The fixed core of a four-pole, three-phase servo motor is a 75 mm stack of 150 equal sheets, so 450,000 are needed a year. The stack is gripped by a 106 mm bore in an aluminium housing, which grows 1.2 µm per kelvin more than steel and may warm by 115 K. Inside turns a rotor 61.4 mm across. The winding has 36 coil sides, each of 32 wires of 0.95 mm, in a 0.25 mm liner closed by a 0.25 mm wedge; the field alternates at up to 140 Hz, and the sheets must be lined up while they are bonded.

At 450,000 a year a stamping die is the only sensible route, and it also sets the accuracy. Electrical steel M400-50A, 0.5 mm thick with a bonding coat, keeps eddy losses down at 140 Hz.

The 62 mm bore leaves an air gap of 0.3 mm. Thirty-six slots widen outward from 2.9 to 4.8 mm, which keeps the teeth between them close to 2.7 mm all along, so no part of a tooth saturates first. Each slot has about 52 mm² for 23 mm² of copper with its liner and wedge. The mouth is only 2 mm wide, so the wedge has lips to rest behind.

Behind the slots a 7.7 mm ring carries the flux round. The rim is punched to 106.24 mm. The housing's growth takes 0.14 mm of that fit, and it still grips. A notch 4 mm wide in the rim lines up the stack; it lies behind a tooth, where the ring has iron to spare.

The part in CadQuery (millimetres):

```python
"""Stator sheet."""

import cadquery as cq

STATOR_SHRINK = 0.24  # the housing goes on at 180 C, and grips when the winding is at its trip temperature
STATOR_D = 106
STATOR_BORE = 62
SHEET = 0.5
SLOTS, SLOT_MOUTH, SLOT_START, SLOT_END, SLOT_HALF = 36, 2, 31.8, 43, (1.45, 2.4)
STATOR_TURN, STATOR_NOTCH = -180 / SLOTS, (4, 1)  # the notch lies behind a tooth: width, depth


def slot_section():
    """The room of the stator slot on +X, from the radius SLOT_START outward."""
    near, far = SLOT_HALF
    return (
        cq.Workplane("XY")
        .polyline([(SLOT_END, far), (SLOT_START, near), (SLOT_START, -near), (SLOT_END, -far)])
        .threePointArc((SLOT_END + far, 0), (SLOT_END, far))
        .close()
    )


def stator_rim():
    """The sheet's outline, with the notch that clocks the stack while it is bonded."""
    width, depth = STATOR_NOTCH
    notch = (
        cq.Workplane("XY")
        .box(2 * depth, width, SHEET, centered=(True, True, False))
        .edges("|Z")
        .fillet(0.3)
        .translate((STATOR_D / 2, 0, 0))
        .rotate((0, 0, 0), (0, 0, 1), 90 - STATOR_TURN)
    )
    return cq.Workplane("XY").circle((STATOR_D + STATOR_SHRINK) / 2).extrude(SHEET).cut(notch)


slot = slot_section().extrude(SHEET).val()
slots = (
    cq.Workplane("XY")
    .polarArray(0, 0, 360, SLOTS)
    .eachpoint(lambda loc: slot.moved(loc))
)
mouths = (
    cq.Workplane("XY")
    .polarArray(STATOR_BORE / 2, 0, 360, SLOTS)
    .rect(4, SLOT_MOUTH)
    .extrude(SHEET)
)
bore = cq.Workplane("XY").circle(STATOR_BORE / 2).extrude(SHEET)

sheet = stator_rim().cut(bore).cut(slots).cut(mouths)

result = sheet
```
